One skin, turned round, must serve both sides of an outdoor patrol robot: 100 a year. From the floor and the wall's middle, M4 frame threads lie at ±160 mm, 228, 315 and 532 up, and at ±135, 679.5 up; the frame's rail ends at 207; the 2 mm end panels' outer faces stand at ±260 up to 535, then lean in 25° to the deck at 692, and each needs four M4 threads, 12 mm behind the wall's outer face: 228, 375 and 505 up, and 150 along the slope. The wall carries a 1.5 kg side box that exchanges air and cables with the hull (M4 at 0 and ±195, 353 and 508 up), three sockets with M16 panel threads 275 up at −195, 75 and 195, and a lamp near the front, 560 up; a frame bracket's four screws pass through on a 34 mm square, 636 up, into a servo outside, which tilts a pod and has its sockets in the middle of that square. The servo's cover is held by M4 screws at ±72, 636 up. Leads pass through the wall at its middle, 570 up, for the pod, and near the front, 228 from the middle and 305 up, for a sensor post and the bumper.

The wall carries little, so 2 mm aluminium sheet will do, laser cut and bent. Folded lips, 22 mm deep, run along both ends, upright and then sloping. They stiffen the sheet and hold press-in M4 nuts for the end panels, whose screws then go in from outside. The lower edge stops at 208 mm, 1 mm above the rail.

A rounded opening of 270 × 110 mm lets air and cables into the side box. The servo's screws have plain 4.5 mm holes, because the frame behind takes that load.

One shape for both sides halves the number of different panels, but it needs the lamp's holes, and the 12 mm hole for the leads of post and bumper, at both ends. The unused ones must be plugged against rain.

The panel is too large to tumble, so its cut edges are brushed by hand, which breaks them by 0.25 mm. Powder coating follows.

CAD program (CadQuery, mm):

```python
"""Side wall."""

import math
import cadquery as cq

RIGHT = (1, 0, 0)
SIDES = (1, -1)


def corners(x, y):
    return [(a * x, b * y) for a in SIDES for b in SIDES]


def mirrored(half):
    """An outline from its right half."""
    return [*half, *[(-x, y) for x, y in reversed(half)]]


CLEAR = {2.5: 2.9, 3: 3.4, 4: 4.5, 5: 5.5, 6: 6.6}  # ISO 273, medium
CLINCH_HOLE = 5.4
GROMMET_HOLE = 12
LEAD_HOLE = 8
SMALL_PLUG = 12
TUBE = 25
UPRIGHT_Y = 160
DECK_Z = 692
TOP_Z = DECK_Z - TUBE / 2
WALL_SCREW_Z, WALL_TOP_SCREW_Y = (228, 315, 532), 135
SKIN, HULL_X, HULL_Y, SKIRT_Z, KNEE_Z, SLOPE, LIP = 2, 150, 260, 208, 535, 25, 18
EDGE_BREAK = 0.25  # brushed onto the open edges of pieces that are too large to tumble
BRUSH_MISSES = 10  # edges up to this long, in the notches beside a lip, stay as cut
END_SCREW_X = 138
PANNIER_Z = 340
PANNIER_H = 181
PANNIER_SCREW_Y = (-195, 0, 195)
PANNIER_SCREW_IN = 13
SIDE_LAMP = (-185, 560, 11)  # y, z, slant
SIDE_LAMP_SCREWS = [(-42, 0), (42, 0)]
WHEEL_PORT_Y, WHEEL_PORT_Z = (-195, 75, 195), 275  # the steering motors' sockets
POST_PORT, POD_PORT_Z = (228, 305), 570  # grommets for the leads of posts, bumper and pods
POD_Z = 636
POD_SERVO_SCREWS = corners(17, 17)
POD_SERVO_PORT = 28
POD_SHOULDER_SCREWS = [(-72, 0), (72, 0)]


def flange(a, b, normal, t, length):
    """A lip along the sheet's outer edge a-b, bent square and away from normal. Seen from outside, the sheet lies left of a-b."""
    along = b - a
    out = along.normalized().cross(cq.Vector(normal))
    c = math.sqrt(0.5)
    return (
        cq.Workplane(cq.Plane(a, out, along))
        .moveTo(0, 0)
        .threePointArc((2 * t * c, 2 * t * (1 - c)), (2 * t, 2 * t))
        .lineTo(2 * t, length)
        .lineTo(t, length)
        .lineTo(t, 2 * t)
        .threePointArc((t * c, t * (2 - c)), (0, t))
        .close()
        .extrude(along.Length)
    )


# places on the right side wall's outer face: x backward, y up
SIDE_LAMPS = [(s * SIDE_LAMP[0], SIDE_LAMP[1], math.radians(s * SIDE_LAMP[2])) for s in SIDES]
LAMP_SCREWS = [(y + d * math.cos(slant), z + d * math.sin(slant)) for y, z, slant in SIDE_LAMPS for d, _ in SIDE_LAMP_SCREWS]
WALL_SCREWS = [(s * y, z) for s in SIDES for y, z in [*[(UPRIGHT_Y, z) for z in WALL_SCREW_Z], (WALL_TOP_SCREW_Y, TOP_Z)]]
WALL_PANNIER_SCREWS = [(y, z) for y in PANNIER_SCREW_Y for z in (PANNIER_Z + PANNIER_SCREW_IN, PANNIER_Z + PANNIER_H - PANNIER_SCREW_IN)]
POD_SCREWS = [(y, POD_Z + z) for y, z in POD_SERVO_SCREWS + POD_SHOULDER_SCREWS]

y, lean = HULL_Y - 3 * SKIN, math.radians(SLOPE)
knee = KNEE_Z - 3 * SKIN * math.tan(lean / 2)
edge = [(y, SKIRT_Z), (y, knee), (y - (DECK_Z - knee) * math.tan(lean), DECK_Z)]
rim = mirrored(edge)

sheet = (
    cq.Workplane("YZ", origin=(HULL_X, 0, 0))
    .polyline(rim)
    .close()
    .extrude(-SKIN)
    .pushPoints(WALL_SCREWS + WALL_PANNIER_SCREWS + POD_SCREWS)
    .hole(CLEAR[4])
    .pushPoints(LAMP_SCREWS)
    .hole(CLEAR[3])
    .pushPoints([(0, POD_Z)])
    .hole(POD_SERVO_PORT)
    .pushPoints([(0, POD_PORT_Z), *[(y, z) for y, z, _ in SIDE_LAMPS]])
    .hole(LEAD_HOLE)
    .pushPoints([(y, WHEEL_PORT_Z) for y in WHEEL_PORT_Y])
    .hole(SMALL_PLUG + 4.3)
    .pushPoints([(s * POST_PORT[0], POST_PORT[1]) for s in SIDES])
    .hole(GROMMET_HOLE)
)

# air and cables pass to the pannier
window_z = PANNIER_Z + PANNIER_H / 2
window = (
    cq.Workplane("YZ", origin=(HULL_X, 0, window_z))
    .rect(270, 110)
    .extrude(-SKIN)
    .edges("|X")
    .fillet(15)
)
sheet = sheet.cut(window)

# the lips of one end, with the holes for the end's screws
foot, bend, top = (cq.Vector(HULL_X, *p) for p in edge)
rise = (top - bend).normalized()
upright = flange(foot + cq.Vector(0, 0, 3), bend - cq.Vector(0, 0, 3), RIGHT, SKIN, LIP + 2 * SKIN)
upright_holes = (
    cq.Workplane("XZ", origin=(0, HULL_Y, 0))
    .pushPoints([(END_SCREW_X, z) for z in (228, 375, 505)])
    .circle(CLINCH_HOLE / 2)
    .extrude(3 * SKIN, dir=None) if False else
    cq.Workplane("XZ", origin=(0, HULL_Y - 3 * SKIN, 0))
    .pushPoints([(END_SCREW_X, z) for z in (228, 375, 505)])
    .circle(CLINCH_HOLE / 2)
    .extrude(-3 * SKIN)
)
shoulder = flange(bend + rise * 3, top - rise * 9, RIGHT, SKIN, LIP + 2 * SKIN)
shoulder_hole = (
    cq.Workplane(cq.Plane((0, HULL_Y, KNEE_Z), (-1, 0, 0), (0, math.cos(lean), math.sin(lean))))
    .moveTo(-END_SCREW_X, 150)
    .circle(CLINCH_HOLE / 2)
    .extrude(-3 * SKIN)
)
lips = upright.cut(upright_holes).union(shoulder.cut(shoulder_hole))
wall = sheet.union(lips).union(lips.mirror("XZ"))

# the outline, the window and the free edges of the lips
open_edges = cq.selectors.StringSyntaxSelector("|X or |Y or <X") + cq.selectors.BoxSelector(
    (HULL_X - 2 * SKIN, -140, window_z - 60), (HULL_X + SKIN, 140, window_z + 60)
)
wall = wall.edges(open_edges).filter(lambda e: e.Length() > BRUSH_MISSES).chamfer(EDGE_BREAK)

result = wall
```
